Design the pointer that shows when the base joint of a robot stands at zero. It goes on a vertical flat of the turning part, about 100 mm wide, with two M6 threads 50 apart on a level line. Midway between them is the datum. The flat runs from 15 above it to 25 below. The fixed ring underneath has its top edge 30 below the datum and a 4 mm dot 38 below, set back 20 mm behind the flat. The pointer must not touch that ring as it goes round. A fitter reads it by eye, only to tell which motor turn he is on; one motor turn shifts the pointer by 9.6 mm at the dot. Spray dust settles on everything. 1,000 a year.

Reading to half a motor turn means about ±5 mm at the dot, so a plain pointed plate, read from straight in front, is accurate enough and needs no adjustment. It is laser cut from 3 mm mild steel, which needs no tool, and painted.

The body is 76 mm wide and reaches from 13 above the screw line to 22 below, so it lies wholly on the flat. From its lower edge a point, 12 wide at the root, runs down to 28.5 below. It ends 1.5 mm above the level of the ring's top edge, and in front of it: close enough to read against the dot, and never touching. But the dot lies 23 mm behind the plate's front, so the fitter must look squarely at the flat, with his eye low. From 12° to one side the reading shifts by about 5 mm, which is all that he has, and from more than 22° above level the tip hides the dot. The tip has a 1 mm radius and the outer corners 3 mm, so they don't cut hands. Two 6.6 mm holes, 50 apart, take the M6 screws. Their play of 0.3 mm each way is small beside the 5 mm that matters.

The part in build123d (millimetres):

```python
"""Zero plate. Its point marks the zero of axis 1."""

import math
from collections import namedtuple
from build123d import *

X = Vector(1, 0, 0)
Y = Vector(0, 1, 0)
CLEAR = {3: 3.4, 4: 4.5, 5: 5.5, 6: 6.6, 8: 9, 10: 11, 12: 13.5, 16: 17.5, 20: 22, 30: 35}
RIM_FLAT = 304


def on(origin, normal, x=None):
    """A work plane that looks out of the metal."""
    return Plane(origin, x_dir=x or (Y if abs(normal.X) > 0.9 else X), z_dir=normal)


def corner_arc(before, at, after, r):
    """Start, middle and end of the arc that rounds a corner."""
    u, v = (before - at).normalized(), (after - at).normalized()
    half = math.radians(u.get_angle(v)) / 2
    return at + u * (r / math.tan(half)), at + (u + v).normalized() * (r / math.sin(half) - r), at + v * (r / math.tan(half))


def rounded(points):
    """A polygon with rounded corners (x, y, r), listed anticlockwise."""
    at = [Vector(x, y) for x, y, _ in points]
    arcs = [corner_arc(at[k - 1], at[k], at[(k + 1) % len(at)], r) for k, (_, _, r) in enumerate(points)]
    return Face(Wire([e for a, b in zip(arcs, arcs[1:] + arcs[:1]) for e in (Edge.make_three_point_arc(*a), Edge.make_line(a[2], b[0]))]))


Tapped = namedtuple("Tapped", "name plane at d depth through", defaults=(False,))


def plate(outline, thickness, *holes):
    """Flat sheet with groups of holes (diameter, points)."""
    with BuildPart() as sheet:
        with BuildSketch():
            add(outline)
            for d, points in holes:
                with Locations(*points):
                    Circle(d / 2, mode=Mode.SUBTRACT)
        extrude(amount=thickness)
    return sheet.part


ZERO_TAPS = Tapped("zero plate screws", on((0, -RIM_FLAT, 370), -Y), [(-25, 0), (25, 0)], 6, 16)
ZERO_T = 3

result = plate(rounded([(-38, -22, 3), (-6, -22, 1), (0, -29, 1), (6, -22, 1), (38, -22, 3), (38, 13, 3), (-38, 13, 3)]), ZERO_T, (CLEAR[6], ZERO_TAPS.at))
```
